Design the surface of a narrow hall console, where people brush past with bags. We'll build 120 a year. Measure from the middle of its rear edge, at the underside.

It lies on a moulded panel that reaches 272 mm to each side and 217 forwards, with grain along the wall. Six 5 mm screws come up out of that panel and stand 28.8 mm proud: at 65 and 195 to each side, 75 forwards, and at 90 to each side, 150 forwards. Behind it, a 22 mm thick rail is fixed to the rear edge with four 4 mm screws, at 85 and 255 to each side and 20 mm up. They enter 23.5 mm.

Room: 700 mm along the wall and 278 forwards. A hand may press 80 N anywhere on the edge, and 25 kg may stand in the middle. Expect dry winters and damp summers.

With people squeezing past, a rectangle's corners would be in the way. The top is a half-moon, 606 x 248 mm, drawn from arcs: 680 mm radius in front, 400 at the sides and 170 at the corners between them. Both curved edges are rounded to 5 mm with a stock cutter.

It is oak, edge-glued from strips, with the grain along the wall to match the panel below, so both swell in the same direction. The edge overhangs that panel by only 31 mm, so the leaning hand hardly bends it.

The 40 mm thickness comes from the screws. Their 3.5 mm pilots are 29.8 mm deep, which leaves 1 mm beyond the tips and 10 mm of wood above. The rail's pilots, 2.8 mm wide and 24.5 deep, enter the rear edge at mid-thickness. There they lie across the grain, where screws hold better than in end grain.

CAD program (OpenSCAD, mm):

```openscad
/*
Top.

The origin is at the underside, on the axis of the pedestal that carries the panel below:
20 mm in front of the middle of the rear edge. Forwards is -Y.
*/

$fn = 96;
ARC_STEP = 1; // degrees per facet of the outline's large arcs
EDGE_STEPS = 8; // facets across each rounded edge
EPS = 0.01;

DEPTH = 270;
END_GAP = 1; // beyond the screw tips
RAIL_T = 22;
TOP_W = 606;
TOP_D = DEPTH - RAIL_T;
TOP_T = 40;
TOP_EDGE_R = 5;
SIDE_R = 400;
CORNER_R = 170;
FRONT_R = 680;
SUB_T = 45;
FOOT_T = 84;
PILOT_D = 3.5;
TOP_SCREW_L = 55;
FIXED_SCREWS = [for (x = [-195, -65, 65, 195]) [x, -55]]; // a driver clears the pedestal
SLOT_SCREWS = [[-90, -130], [90, -130]];
CBORE_DEPTH = 20;
WASHER_T = 1.2;
RAIL_SCREW_L = 45;
RAIL_PILOT_D = 2.8;
RAIL_SCREWS_X = [-255, -85, 85, 255];
SINK = 0.5; // countersunk heads lie this far under the face
TOP_PILOT_L = TOP_SCREW_L - WASHER_T - (SUB_T - CBORE_DEPTH) + END_GAP;
RAIL_PILOT_L = RAIL_SCREW_L + SINK - RAIL_T + END_GAP;
AXIS_Y = -FOOT_T / 2; // the pedestal's axis, from the wall
TOP_BACK = -RAIL_T - AXIS_Y; // the top's rear edge, from that axis

// The point of a circle at an angle in degrees.
function on_circle(center, radius, angle) =
    center + radius * [cos(angle), sin(angle)];

// The points of an arc, without its last one.
function arc(center, radius, from, to) =
    let (n = ceil(abs(to - from) / ARC_STEP))
    [for (i = [0 : n - 1]) on_circle(center, radius, from + (to - from) * i / n)];

function left(point) = [-point[0], point[1]];

// The top's outline, cut off straight at the back; its arcs move in by inset.
module half_moon(inset = 0) {
    side = [TOP_W / 2 - SIDE_R, TOP_BACK];
    front = [0, TOP_BACK - TOP_D + FRONT_R];

    // The corner arc touches the side and front arcs from inside
    d = front - side;
    dist = norm(d);
    to_side = SIDE_R - CORNER_R;
    to_front = FRONT_R - CORNER_R;
    side_end = atan2(d[1], d[0])
        - acos((pow(to_side, 2) + pow(dist, 2) - pow(to_front, 2)) / (2 * to_side * dist));
    corner = on_circle(side, to_side, side_end);
    front_end = atan2(corner[1] - front[1], corner[0] - front[0]);

    polygon(concat(
        arc(side, SIDE_R - inset, 0, side_end),
        arc(corner, CORNER_R - inset, side_end, front_end),
        arc(front, FRONT_R - inset, front_end, -180 - front_end),
        arc(left(corner), CORNER_R - inset, -180 - front_end, -180 - side_end),
        arc(left(side), SIDE_R - inset, -180 - side_end, -180),
        [[-TOP_W / 2 + inset, TOP_BACK]]
    ));
}

// The panel, with its curved edges rounded and its rear edges sharp.
module panel() {
    hull()
        for (i = [0 : EDGE_STEPS]) {
            a = 90 * i / EDGE_STEPS;
            z = TOP_EDGE_R * (1 - sin(a));
            translate([0, 0, z])
                linear_extrude(height = TOP_T - 2 * z)
                    half_moon(TOP_EDGE_R * (1 - cos(a)));
        }
}

module top() {
    difference() {
        panel();

        // Pilot holes from below
        for (p = concat(FIXED_SCREWS, SLOT_SCREWS))
            translate([p[0], p[1], -EPS])
                cylinder(d = PILOT_D, h = TOP_PILOT_L + EPS);

        // Pilot holes from the rear edge
        for (x = RAIL_SCREWS_X)
            translate([x, TOP_BACK + EPS, TOP_T / 2])
                rotate([90, 0, 0])
                    cylinder(d = RAIL_PILOT_D, h = RAIL_PILOT_L + EPS);
    }
}

top();
```
